Eight lower legs are needed for a walker that should look like a scorpion. Each carries its own knee servo, whose shaft is the knee axis and the datum here. The case is 22.8 x 11.6 mm and passes through the leg; it reaches 5.8 mm behind the axis and 17 mm toward the foot. Its tabs rest on the front face, with screws on the centre line 8.6 mm behind the axis and 19.8 mm toward the foot.

The foot touches the floor 85 mm from the axis. With the leg raised, the robot's body is 26 mm behind the axis. The servo can stall at 0.13 N m, and the foot may be pushed sideways with 1.8 N. Floors are smooth, dry and indoors.

A claw gives the look and puts the wood where the servo needs it. I rout it from 3 mm plywood with the face grain running toward the foot. The outline is made of tangent arcs: a convex back, a concave belly and a blunt tip of 1.5 mm radius. The round head reaches 23 mm behind the axis, inside the 26 mm available.

The servo's window has 0.25 mm of play around the case and is open on the belly side. Three corners have 1.1 mm reliefs, because a cutter can't leave them square; they are hidden under the tabs.

Beside the window only the back carries load, 19.7 mm wide at the end toward the foot. The sideways push bends it there with at most 6 x 1.8 x 68/(19.7 x 3²) = 4 MPa, which is little for plywood.

Two 1.2 mm pilots go right through, and the tab screws form their thread in the full 3 mm. The sideways push loads the one nearer the foot most, with 1.8 x 93.6/28.4 = 5.9 N.

The model, in FreeCAD:

```python
"""Shin."""

import math

import FreeCAD as App
import Part
from FreeCAD import Vector

CASE_LENGTH = 22.8
CASE_WIDTH = 11.6
CASE_NEAR = CASE_WIDTH / 2
CASE_FAR = CASE_LENGTH - CASE_NEAR
CASE_MID = (CASE_FAR - CASE_NEAR) / 2
TAB_PITCH = 28.4
TAB_SCREWS = (CASE_MID - TAB_PITCH / 2, CASE_MID + TAB_PITCH / 2)
TAPPING_PILOT = 1.2
SERVO_PLAY = 0.25
PLY = 3
FOOT, FOOT_RADIUS, FOOT_FLARE = (85, 2), 1.5, 40
SHIN_BACK = ((-10, 20), (-23, -2), (-8, -13), (1, -7))
SHIN_SPUR = (27, -11.5)
WINDOW_RELIEF = 1.1  # corner reliefs under the tabs


def tangent_arc(start, end, tangent):
    """An arc that leaves start along the unit tangent, and its direction at end."""
    start, end, tangent = Vector(*start), Vector(*end), Vector(*tangent)
    length = (end - start).Length
    chord = (end - start) * (1 / length)
    along = tangent.dot(chord)
    middle = start + (tangent + chord) * (length / (2 * (1 + along)))
    return Part.Arc(start, middle, end).toShape(), chord * (2 * along) - tangent


def polyline(*points):
    return Part.makePolygon([Vector(*p) for p in points]).Edges


def shin_outline():
    """A claw of tangent arcs, with the servo's window open toward the body."""
    half, top, bottom = CASE_WIDTH / 2 + SERVO_PLAY, -CASE_NEAR - SERVO_PLAY, CASE_FAR + SERVO_PLAY
    lip, relief = SHIN_BACK[-1][0], 2 * WINDOW_RELIEF
    flare = math.radians(90 - FOOT_FLARE)
    foot_start = (FOOT[0], FOOT[1] - FOOT_RADIUS)
    foot_end = (FOOT[0] + FOOT_RADIUS * math.cos(flare), FOOT[1] + FOOT_RADIUS * math.sin(flare))

    edges = []
    start, tangent = foot_start, (1, 0)
    for point in (foot_end,) + SHIN_BACK:
        arc, tangent = tangent_arc(start, point, tangent)
        edges.append(arc)
        start = point
    edges += polyline(SHIN_BACK[-1], (lip, -half), (top, -half))
    edges.append(tangent_arc((top, -half), (top, relief - half), (-1, 0))[0])
    edges += polyline((top, relief - half), (top, half - relief))
    edges.append(tangent_arc((top, half - relief), (top, half), (-1, 0))[0])
    edges += polyline((top, half), (bottom, half))
    edges.append(tangent_arc((bottom, half), (bottom, half - relief), (1, 0))[0])
    edges += polyline((bottom, half - relief), (bottom, SHIN_BACK[-1][1]), SHIN_SPUR)
    edges.append(tangent_arc(foot_start, SHIN_SPUR, (-1, 0))[0])
    return Part.Face(Part.Wire(edges))


outline = shin_outline()
shin = outline.extrude(Vector(0, 0, -PLY))
# The tab screws form their thread right through, as in a model's servo tray. Each holds about 100 N and is asked 6 N
for x in TAB_SCREWS:
    shin = shin.cut(Part.makeCylinder(TAPPING_PILOT / 2, PLY + 2, Vector(x, 0, -PLY - 1)))

result = shin
Part.show(result)
```
